Cover the front of a robot's forearm, on either arm. Sizes count from the elbow axis. The rear cover meets this one 7 mm behind the axis. The frame has M3 threads in both sides: 33 mm from the middle at 60 mm down and 3 mm ahead, and 21.5 mm from the middle at 198 mm down and 4 mm ahead. Over these lie the rear cover's tabs, 12 mm high, with outer faces 37.3 and 23.8 mm from the middle. The upper arm, 59 mm wide, swings in between by 110°. At the lower end, 255 mm down, wrist parts turn within a 22 mm radius about a line 4 mm behind the axis. The hand's lead, 2.5 mm thick, turns with them, its middle 21.5 mm from that line. The cover carries only a visitor's grip. 50 a year.

A curved, visible shell at 50 a year is a case for sintered nylon, filled, sanded and painted. The wall is 2.5 mm.

Four side screws hold it. Each passes through this shell and the rear cover's tab into the frame, so one screw fixes both halves. The heads' seats lie 2.2 mm below the skin, and at least 2.2 mm of nylon stays under them. Inside, a pad at each screw rests on the tab's outer face.

At the top the shell ends in two ears, cleared to 63 mm inside, which leaves 2 mm on each side of the upper arm. The front edge between them is scooped out to 41 mm below the axis, to make room for the bent elbow. At the cuff a 47 mm opening leaves 1.5 mm round the turning wrist, and 0.75 mm past the hand's lead, whose outside turns at 22.75 mm. A 46 mm opening would leave the lead only 0.25 mm. That is less than the tolerance of sintered nylon, about 0.3 mm, so the lead could chafe on the edge. The cuff's outside draws in by only 1.8 mm at its end, which keeps the rim round the opening at least 1.2 mm wide; drawn in by 2.6 mm, the rim would thin to 0.4 mm at the sides, too little for sintered nylon. The rear cover's designer is asked for the same 47 mm opening and the same end, so that the halves match.

CAD program (CadQuery, mm):

```python
"""Forearm front, with the arm hanging: z is up and the front looks toward -y. The elbow axis runs along x at y = -10, z = -300, not through the origin."""

import math
import cadquery as cq

WALL = 2.5  # printed shells
SEAM = 0.2  # between two half shells
SPLIT_Y = 3  # how far behind WRIST_Y front and rear shells part
ELBOW_Y, ELBOW_Z = -10, -300
WRIST_Y = -6
CUFF_Z = -555
ELBOW_FLAT = 29.5  # half width of the upper arm between the forearm's ears
EAR_R = 32
FORE_ROWS = [(z, -x, x, front, back, n, WRIST_Y) for z, x, front, back, n in [(CUFF_Z, 26.5, -33, 21, 3), (-530, 27, -33, 21, 3), (-495, 28.5, -33, 22, 3), (-450, 34.5, -34.5, 29, 2.8),
             (-405, 40.5, -36, 37, 2.7), (-360, 43, -37, 39, 2.7), (-330, 42.5, -38, 35, 2.8), (-300, 40, -42, 28, 3.3), (-266, 38, -46, 26, 3.6)]]
FORE_END = 2  # a larger edge would thin the rim round the cuff's opening
FORE_LIP_Z, FORE_LIP_SLOPE, FORE_SMILE = -327, 0.38, (-341, 46)  # the forearm's front edge, which the bent elbow clears; its lowest point and radius
CLEAR = {2: 2.4, 2.5: 2.9, 3: 3.4, 4: 4.5, 5: 5.5, 6: 6.6, 8: 9}
ELBOW_PLATE_X = 33
BULKHEAD = (43, 26, 16)
FORE_SCREWS = (-13, -360), (-14, -498)
FAR = 400
ALL = (-FAR, FAR)


def both(half, middle=0):
    return middle - half, middle + half


def block(x, y, z):
    """A box between three pairs of coordinates."""
    return cq.Workplane(origin=(min(x), min(y), min(z))).box(abs(x[1] - x[0]), abs(y[1] - y[0]), abs(z[1] - z[0]), centered=False)


def side_pin(d, y, z, span):
    """A cylinder along x, between two levels."""
    return cq.Workplane("YZ", origin=(min(span), 0, 0)).moveTo(y, z).circle(d / 2).extrude(abs(span[1] - span[0]))


def oval(z, x0, x1, y0, y1, n, mid):
    """A level section, widest at y = mid. n: 2 an ellipse, 3 full, 6 nearly square."""
    x, half, edges = (x0 + x1) / 2, (x1 - x0) / 2, []
    for deep in (y1 - mid, y0 - mid):
        turns = [k * math.pi / 200 for k in range(201)]
        fine = [cq.Vector(x + half * math.copysign(abs(math.cos(t)) ** (2 / n), math.cos(t)), mid + deep * (math.sin(t) ** (2 / n) if 0 < k < 200 else 0), z) for k, t in enumerate(turns)]
        run = [0]
        for a, b in zip(fine, fine[1:]):
            run.append(run[-1] + (b - a).Length)
        points = [fine[0]]
        for k in range(1, 12):
            s = run[-1] * k / 12
            i = max(j for j, r in enumerate(run) if r <= s)
            points.append(fine[i] + (fine[i + 1] - fine[i]) * ((s - run[i]) / (run[i + 1] - run[i])))
        points.append(fine[-1])
        ways = [cq.Vector(0, way * deep, 0).normalized() * (run[-1] / 12) for way in (1, -1)]
        edges.append(cq.Edge.makeSpline(points, tangents=ways, parameters=list(range(13)), scale=False))
    return cq.Wire.assembleEdges(edges)


def closing(row, depth):
    """Rows that close the lower end flat, with an edge of radius depth."""
    z, x0, x1, y0, y1, n, mid = row
    out = []
    for f in (0.12, 0.2, 0.3, 0.4, 0.5, 0.6, 0.7, 0.8, 0.87, 0.93, 0.97, 0.99, 1):
        edge = depth * (1 - f)
        out.append((z + depth * (1 - math.sqrt(1 - f * f)), x0 + edge, x1 - edge, y0 + edge, y1 - edge, n, mid))
    return out


def even(rows):
    """Rows at even steps, on curves that pass through the given ones and never overshoot them."""
    steps = [math.hypot(b[0] - a[0], max(abs(v - u) for u, v in zip(a[1:5], b[1:5]))) for a, b in zip(rows, rows[1:])]
    rates = [[(v - u) / h for u, v in zip(a, b)] for a, b, h in zip(rows, rows[1:], steps)]
    slopes = [rates[0], *([2 * p * q / (p + q) if p * q > 0 else 0 for p, q in zip(a, b)] for a, b in zip(rates, rates[1:])), rates[-1]]
    out, count = [], min(max(round(sum(steps) / 10), 12), 32)
    for i in range(count):
        s, k = i * sum(steps) / (count - 1), 0
        while k < len(steps) - 1 and s > steps[k]:
            s, k = s - steps[k], k + 1
        t, h = s / steps[k], steps[k]
        out.append([(1 + 2 * t) * (1 - t) ** 2 * a + t * (1 - t) ** 2 * h * p + t * t * (3 - 2 * t) * b + t * t * (t - 1) * h * q for a, b, p, q in zip(rows[k], rows[k + 1], slopes[k], slopes[k + 1])])
    return out


def laid(rows, wall=0, bottom=None):
    if wall:
        near = [(rows[max(k - 1, 0)], rows[min(k + 1, len(rows) - 1)]) for k in range(len(rows))]
        rows = [(r[0], *(r[i] + wall * math.hypot(1, (b[i] - a[i]) / (b[0] - a[0])) * (1 if i % 2 else -1) for i in range(1, 5)), *r[5:]) for r, (a, b) in zip(rows, near)]
        rows = [*rows[:-1], (rows[-1][0] + 1, *rows[-1][1:])]
    if bottom:
        first, *rest = rows
        rows = closing((first[0] + wall, *first[1:]), max(bottom - wall, 1)) + rest
    return even(rows)


def body(rows, wall=0, bottom=None):
    """A smooth upright solid through rows; with wall, the room inside it. bottom: the edge radius that closes the lower end."""
    return cq.Workplane(obj=cq.Solid.makeLoft([oval(*r) for r in laid(rows, wall, bottom)]))


def flank(rows, y, z, side):
    """The x of a lofted body's side at y, z."""
    a, b = next((a, b) for a, b in zip(laid(rows), laid(rows)[1:]) if a[0] <= z <= b[0])
    _, x0, x1, y0, y1, n, mid = (u + (v - u) * (z - a[0]) / (b[0] - a[0]) for u, v in zip(a, b))
    return (x0 + x1) / 2 + side * (x1 - x0) / 2 * (1 - abs((y - mid) / ((y1 if y > mid else y0) - mid)) ** n) ** (1 / n)


def lip(y):
    return y, FORE_LIP_Z + FORE_LIP_SLOPE * (y - ELBOW_Y)


def ears(shell):
    """Cuts the top of the forearm to two ears."""
    side = (
        cq.Workplane("YZ")
        .polyline([lip(-60), lip(ELBOW_Y - 15), (ELBOW_Y - 22, ELBOW_Z - 10), (ELBOW_Y + EAR_R - 2, ELBOW_Z + 8), (32, ELBOW_Z - 28), (60, ELBOW_Z - 28), (60, CUFF_Z - 9), (-60, CUFF_Z - 9)])
        .close()
        .extrude(FAR, both=True)
        .union(side_pin(2 * (EAR_R - 5), ELBOW_Y + 3, ELBOW_Z + 5, ALL))
    )
    smile = cq.Workplane("XZ", origin=(0, ELBOW_Y - 12, 0)).moveTo(0, sum(FORE_SMILE)).circle(FORE_SMILE[1]).extrude(FAR)
    gap = (
        cq.Workplane("YZ")
        .polyline([lip(-60), lip(ELBOW_Y), (ELBOW_Y + 42, ELBOW_Z - 29), (60, ELBOW_Z - 29), (60, 0), (-60, 0)])
        .close()
        .extrude(ELBOW_FLAT + 2, both=True)
    )
    return shell.intersect(side).cut(smile).cut(gap)


def lap(side, y, z, inner, skin):
    """A side screw that clamps the front shell and a tab of the rear shell to the frame: (y, z, frame's face, tab's face, seat of the head)."""
    return y, z, side * inner, side * round(abs(skin) - 4.4 - (abs(skin) - inner > 8), 1), side * round(abs(skin) - 2.2, 1)


FORE_LAPS = [lap(s, y, z, inner, flank(FORE_ROWS, y, z, s)) for s in (-1, 1) for (y, z), inner in zip(FORE_SCREWS, (ELBOW_PLATE_X, BULKHEAD[0] / 2))]
LAP_H = 12


def lugs(room, laps, split):
    """Leaves the lugs for the side screws standing in a shell's room."""
    for y, z, inner, _, _ in laps:
        room = room.cut(block((inner, math.copysign(FAR, inner)), (y - 5.5, split + 9), both(LAP_H / 2, z)))
    return room


def lap_holes(shell, laps):
    for y, z, inner, _, seat in laps:
        shell = shell.cut(side_pin(6.4, y, z, (seat, seat + math.copysign(4, seat))))
        shell = shell.cut(side_pin(CLEAR[3], y, z, (inner - math.copysign(1, inner), seat)))
    return shell


split = WRIST_Y + SPLIT_Y

room = lugs(body(FORE_ROWS, WALL, FORE_END), FORE_LAPS, split)
shell = ears(body(FORE_ROWS, 0, FORE_END).cut(room))
shell = shell.cut(cq.Workplane(origin=(0, WRIST_Y, CUFF_Z - 1)).circle(47 / 2).extrude(7))  # clears the hand's lead, which turns with the wrist
shell = lap_holes(shell, FORE_LAPS)

behind = block(ALL, (split - SEAM / 2, FAR), (-4 * FAR, 5 * FAR))
for y, z, inner, tab, _ in FORE_LAPS:
    behind = behind.union(block((inner - math.copysign(0.5, inner), tab), (y - 5.5 - SEAM - 0.1, split + 1), both(LAP_H / 2 + 0.1 + SEAM, z)))

result = shell.cut(behind)
```
